A gimbal and camera of 1.1 kg hang from this part, which is let into the underside of a 4 mm laminate plate and may use up to 3 mm of its depth. From the yaw axis, in mm with +y aft, it rests on four clamps at (±30, ±29), where M3 screws pass down through plate and part; below it hang a motor, on M3 screws at (±8.8, ±8.8), and a stop post, on one at (0, -27), and no head may stand above its top face. A flat bundle of leads 10 mm wide comes from the aft edge to the axis at the same level, landings reach 3 g, and 200 are needed a year.

Laminate alone would carry the gimbal on its screw heads. A metal cross that rests on the four clamps takes the weight straight to them, and the plate only covers it.

At 3 g each arm of the cross carries about 8.1 N, 23 mm out from the hub. With a section of 6.8 x 2.5 mm that is 26 MPa, easy for 6061-T6. The 2.5 mm thickness leaves 1.5 mm of laminate above.

The hub is 38 mm across, and a 10 mm tab reaches forward to the stop post. A slot 10 mm wide runs from the axis to the rear, so the leads lie in the part's own thickness. The motor's screw heads just clear it.

The outline is flat, so it is cut by laser. The five screws from above have countersunk holes, drilled in a jig, which keep their heads flush under the plate. The four corner holes are plain, 3.4 mm.

The part in CadQuery (millimetres):

```python
"""Yaw carrier. Rests on the four rail clamps, under the plate's screws"""

import math
import cadquery as cq

CLEAR = {2: 2.4, 2.5: 2.9, 3: 3.4, 4: 4.5}  # clearance holes by thread
SUNK_D, SUNK_HOLE = {2.5: 5.6, 3: 6.7}, {2.5: 3, 3: 3.4}  # heads of ISO 10642 screws, and the holes under them
BOLT_CIRCLE = 25
RAIL_X = 30
TOP_PLATE_SIZE = (70, 68, 4)
TOP_CLAMP_Y = 29
CARRIER_T = 2.5
CARRIER_HUB = 38
CARRIER_ARM = 6.8
CARRIER_TAB = 10
LEAD_GROOVE = (10, CARRIER_T)
STOP_R = 27


def polar(r, angle):
    return (r * math.cos(math.radians(angle)), r * math.sin(math.radians(angle)))


def four_ways(x, y):
    return [(x, y), (-x, y), (-x, -y), (x, -y)]


TOP_HOLES = four_ways(RAIL_X, TOP_CLAMP_Y)
STOP_AT = (0, -STOP_R)


def joint_on_circle(edge, d):
    """Whether an upright edge lies on a circle around the origin."""
    c = edge.Center()
    return abs(math.hypot(c.x, c.y) - d / 2) < 0.001


SUNK_HOLES = [*[polar(BOLT_CIRCLE / 2, a) for a in range(45, 360, 90)], STOP_AT]


def carrier_blank():
    """A hub with an arm to each corner of the plate, and a tab for the stop."""
    blank = cq.Workplane("XY").circle(CARRIER_HUB / 2).extrude(CARRIER_T)
    for x, y in TOP_HOLES[:2]:
        arm = (
            cq.Workplane("XY")
            .slot2D(2 * math.hypot(x, y) + CARRIER_ARM, CARRIER_ARM, math.degrees(math.atan2(y, x)))
            .extrude(CARRIER_T)
        )
        blank = blank.union(arm)
    tab = (
        cq.Workplane("XY")
        .center(0, STOP_AT[1] / 2)
        .slot2D(STOP_R + CARRIER_TAB, CARRIER_TAB, 90)
        .extrude(CARRIER_T)
    )
    return (
        blank.union(tab)
        .edges("|Z")
        .filter(lambda e: joint_on_circle(e, CARRIER_HUB) and abs(e.Center().y) > 1)
        .fillet(2.5)
    )


def lead_groove():
    return (
        cq.Workplane("XY")
        .center(0, TOP_PLATE_SIZE[1] / 2)
        .slot2D(TOP_PLATE_SIZE[1] + LEAD_GROOVE[0], LEAD_GROOVE[0], 90)
        .extrude(LEAD_GROOVE[1])
    )


carrier = (
    carrier_blank()
    .cut(lead_groove())
    .faces(">Z")
    .workplane(origin=(0, 0, 0))
    .pushPoints(TOP_HOLES)
    .hole(CLEAR[3])
    .faces(">Z")
    .workplane(origin=(0, 0, 0))
    .pushPoints(SUNK_HOLES)
    .cskHole(SUNK_HOLE[3], SUNK_D[3], 90)
)

result = carrier
```
